A safety encoder reads the steering angle of a driverless truck from a large ring gear. Design the small gear on its shaft.

Datum: the lower end of the upright encoder shaft.
- Ring gear: module 2, 126 teeth, 20°, heat-treated steel. Its axis is 150 mm away, and its teeth reach from 1 mm below the datum to 17 mm above.
- A lid turns 3 mm below the datum. The encoder's body begins 52 mm above.
- Shaft: 10 mm, with a 3 × 3 × 20 key centred 16 mm up. Opposite the key is a flat for an M5 × 8 set screw, centred 26 mm up.
- Encoder and gear are fitted together from above, through a 56 mm hole.
- Load: bearing friction only, but a slipping gear would give a false angle. Play at the ring must stay below 0.15°.
- Greased, indoors; 300 a year.

Centre distance and module settle the teeth: 2 × 150 / 2 − 126 = 24. The tips are then 52 mm across and pass the 56 mm hole with 2 mm to spare all round.

With hardly any load, C45 needs no hardening. The blank is turned, the keyway broached and the teeth hobbed. Steel keeps its tooth shape in grease and dust, which matters more here than strength.

The toothed part is 19 mm long and starts at the shaft's end. It covers 17 mm of the ring's teeth and keeps 3 mm off the lid. Each gear's teeth are thinned by 0.1 mm. Together that is 0.2 mm on the ring's 126 mm pitch radius, or 0.09°.

Above the teeth a 26 mm hub rises to 32 mm. Its 8 mm wall gives the M5 set screw its thread. The screw stands in the shaft's flat and holds the gear at its height, while the key prevents slipping.

The part in CadQuery (millimetres):

```python
"""Encoder pinion, upright on the z axis. The datum, the lower end of the encoder shaft, lies at z = 302."""

import math
import cadquery as cq

PAN_TOP = 284
LID_T = 15
LID_TOP = PAN_TOP + LID_T
RING_MODULE = 2
PINION_TEETH = 24
PINION_Z = LID_TOP + 3


def gear_outline(plane, module, teeth, backlash):
    """Involute spur teeth, 20 degrees, the first on +x."""
    pitch, angle = module * teeth / 2, math.radians(20)
    base, tip, root = pitch * math.cos(angle), pitch + module, pitch - 1.25 * module
    involute = lambda a: math.tan(a) - a
    half = lambda r: math.degrees((math.pi * module - 2 * backlash) / 4 / pitch + involute(angle) - involute(math.acos(min(base / r, 1))))
    form, blend = max(base, root + 0.3 * module), math.degrees((0.32 if base > root else 0.24) * module / root)
    flank = [(pitch, half(pitch)), (form, half(form))]
    fillet_arc = [(root + 0.09 * module, half(form) + 0.35 * blend), (root, half(form) + blend)]
    falling = [(tip, half(tip)), *flank, *fillet_arc]
    step = 360 / teeth
    rising = [(r, step - a) for r, a in reversed(falling)]
    points = [(tip, 0), *falling, (root, step / 2), *rising]

    sketch = plane.moveTo(*polar(tip, -half(tip)))
    for k in range(teeth):
        for middle, end in zip(points[::2], points[1::2]):
            sketch = sketch.threePointArc(
                polar(middle[0], middle[1] + k * step),
                polar(end[0], end[1] + k * step),
            )
    return sketch.close()


def polar(radius, angle):
    return radius * math.cos(math.radians(angle)), radius * math.sin(math.radians(angle))


ENCODER_KEY = (3, 3, 20, 1.8)


def keyway(size, radius, z0, z1):
    """The broached slot in a hub."""
    to = radius + size[1] - size[3] + 0.3
    return cq.Workplane("XY", origin=(0, 0, z0)).box(to, size[0], z1 - z0, centered=(False, True, False))


RING_BACKLASH = 0.1

BORE = 10
HUB = 26
RIM_TOP = PINION_Z + 19
HUB_TOP = PINION_Z + 32
PINION_SET_Z = PINION_Z + 26

# toothed rim, hub and bore
pinion = (
    gear_outline(cq.Workplane("XY", origin=(0, 0, PINION_Z)), RING_MODULE, PINION_TEETH, RING_BACKLASH)
    .extrude(RIM_TOP - PINION_Z)
    .faces(">Z").workplane(origin=(0, 0, RIM_TOP))
    .circle(HUB / 2).extrude(HUB_TOP - RIM_TOP)
    .faces(">Z").workplane(origin=(0, 0, HUB_TOP))
    .hole(BORE)
)

# chamfers on the hub's upper edges and the lower end of the bore
pinion = pinion.faces(">Z").edges().chamfer(0.5)
pinion = pinion.faces("<Z").edges(cq.selectors.NearestToPointSelector((0, 0, PINION_Z))).chamfer(0.5)

# keyway and set screw hole
pinion = pinion.cut(keyway(ENCODER_KEY, BORE / 2, PINION_Z, HUB_TOP))
pinion = pinion.cut(cq.Workplane("YZ", origin=(0, 0, PINION_SET_Z)).circle(5 / 2).extrude(-20))

result = pinion
```
